Inside a robot's forearm, a toothed belt drives a steel tube that runs forward to the wrist. Design the pulley on the tube. Distances are from the tube's rear end.
- Tube: Ø25 m5, with a flat key 5 wide and 14 long, centred 9 ahead of the end and standing 1.1 proud.
- Belt: 5MGT, 5 mm pitch, 12 wide, its middle 35 behind the end. The pulley has 40 teeth. The motor's pulley guides the belt's rear edge only.
- A Ø32 coupling turns separately behind the tube's end, right through the belt's plane.
- A bearing's face lies 24 ahead of the end; only its inner ring, Ø28.8, turns with the tube. The seal round that ring lies 0.3 below the face, out to Ø33.
- From 24 behind to 24 ahead, another pulley with a 49 bore surrounds this one.
- 9 N m at peak, 2,800 rpm; 40 a year.

The belt runs behind the end of the tube it drives, with a coupling in the way. That calls for a bell: the toothed rim overhangs to the rear, and the seat lies ahead. The bell's bore is 34 and 42 deep, which leaves 1 mm round the coupling. Its neck is Ø43, so the wall is 4.5 and there are 3 mm to the pulley outside it.

Peak belt pull is only 9/0.032 = 280 N, so aluminium 6061-T6 is strong enough and light to spin. It is turned from bar, its 40 grooves are milled, and its keyway is broached. The grooves have the 5MGT profile, 2 deep, with edges rounded by 0.5: plain slots 3.2 wide have sharp edges, which would bite into the roots of the belt's teeth. A disc cutter would run into the flange, so a 1.5 mm ball cutter mills them, and runs out into a turned groove 1 wide just behind the flange.

The toothed rim is 14 wide for the 12 mm belt, run-out included, with one flange, at the front. The seat is 24 long and bored to 24.95, to be shrunk on warm over the key. A Ø30 nose, 4 long, stops on the bearing's inner ring, clear of the sunk seal, and sets the pulley's place.

The part in CadQuery (millimetres):

```python
"""A5 pulley. Its rear face lies on z = 0, 42 behind the tube's rear end, and +z points ahead."""

import math
import cadquery as cq

KEYS = {10: (3, 3, 1.8, 1.4), 12: (4, 4, 2.5, 1.8), 19: (6, 6, 3.5, 2.8), 25: (5, 3, 1.9, 1.3), 28: (8, 7, 4, 3.3), 32: (10, 8, 5, 3.3),
        38: (10, 8, 5, 3.3), 45: (8, 5, 3, 2.2), 50: (14, 9, 5.5, 3.8)}  # DIN 6885, flat on the tubes: width, height, seat, keyway
LEAD = 0.5
BELT_PITCH = 5
PITCH_LINE = 0.57
REAR_TEETH = 40
A5_TUBE = (25, 17, -150, 660)
A5_NOSE = (30, 4)
A5_BELL = (-192, 62, 43, 34, 42)
BELL_TEETH_WIDTH, BELT_FLANGE = 14, (3, 1.5)
BELT_GROOVE = [(1.976, 0.05), (1.647, 0.171), (1.474, 0.477), (1.319, 1.039), (1.044, 1.554), (0, 2.019)]  # half a 5MGT groove, its edge rounded by 0.5: half width, depth
RUN_OUT = (1, 2.1)  # for the grooves' cutter, behind the flange: width, depth


def keyway(shaft, z0, z1):
    width, _, _, depth = KEYS[shaft]
    return (cq.Workplane("XY", origin=(0, 0, z0))
            .box(shaft / 2 + depth, width, z1 - z0, centered=(False, True, False)))


def pulley_radius(teeth):
    return teeth * BELT_PITCH / (2 * math.pi) - PITCH_LINE


def belt_grooves(teeth, z0, z1):
    """Each groove is five arcs: an edge, a flank, the bottom, a flank and an edge."""
    rim = pulley_radius(teeth)
    side = [(rim - depth, half) for half, depth in BELT_GROOVE]
    line = side + [(x, -y) for x, y in side[-2::-1]]
    groove = cq.Workplane("XY", origin=(0, 0, z0)).moveTo(*line[0])
    for k in range(0, len(line) - 1, 2):
        groove = groove.threePointArc(line[k + 1], line[k + 2])
    tool = groove.lineTo(rim + 1, line[-1][1]).lineTo(rim + 1, line[0][1]).close().extrude(z1 - z0).val()
    return cq.Workplane("XY").polarArray(0, 0, 360, teeth).eachpoint(lambda loc: tool.moved(loc))


def bell_profile(bell, shaft, nose):
    """A nose (diameter, length) stops the hub on the inner ring of the bearing ahead."""
    _, length, hub, bore, depth = bell
    seat, rim, (lip, thick) = round(shaft * (1 - 0.002), 2) / 2, pulley_radius(REAR_TEETH), BELT_FLANGE  # shrunk on
    end = length + nose[1]
    teeth_end, root = BELL_TEETH_WIDTH - RUN_OUT[0], rim - RUN_OUT[1]
    return [(bore / 2, 0), (rim, 0), (rim, teeth_end), (root, teeth_end), (root, BELL_TEETH_WIDTH), (rim + lip, BELL_TEETH_WIDTH), (rim + lip, BELL_TEETH_WIDTH + thick), (hub / 2, BELL_TEETH_WIDTH + thick),
            (hub / 2, length - LEAD), (hub / 2 - LEAD, length), (nose[0] / 2, length), (nose[0] / 2, end),
            (seat + LEAD, end), (seat, end - LEAD), (seat, depth), (bore / 2, depth)]


bell = A5_BELL
shaft = A5_TUBE[0]
nose = A5_NOSE

result = (
    cq.Workplane("XZ")
    .polyline(bell_profile(bell, shaft, nose)).close()
    .revolve(360, (0, 0), (0, 1))
    .cut(belt_grooves(REAR_TEETH, 0, BELL_TEETH_WIDTH - RUN_OUT[0] / 2))  # they end in the run-out
    .cut(keyway(shaft, 0, bell[1] + nose[1]))
)
```
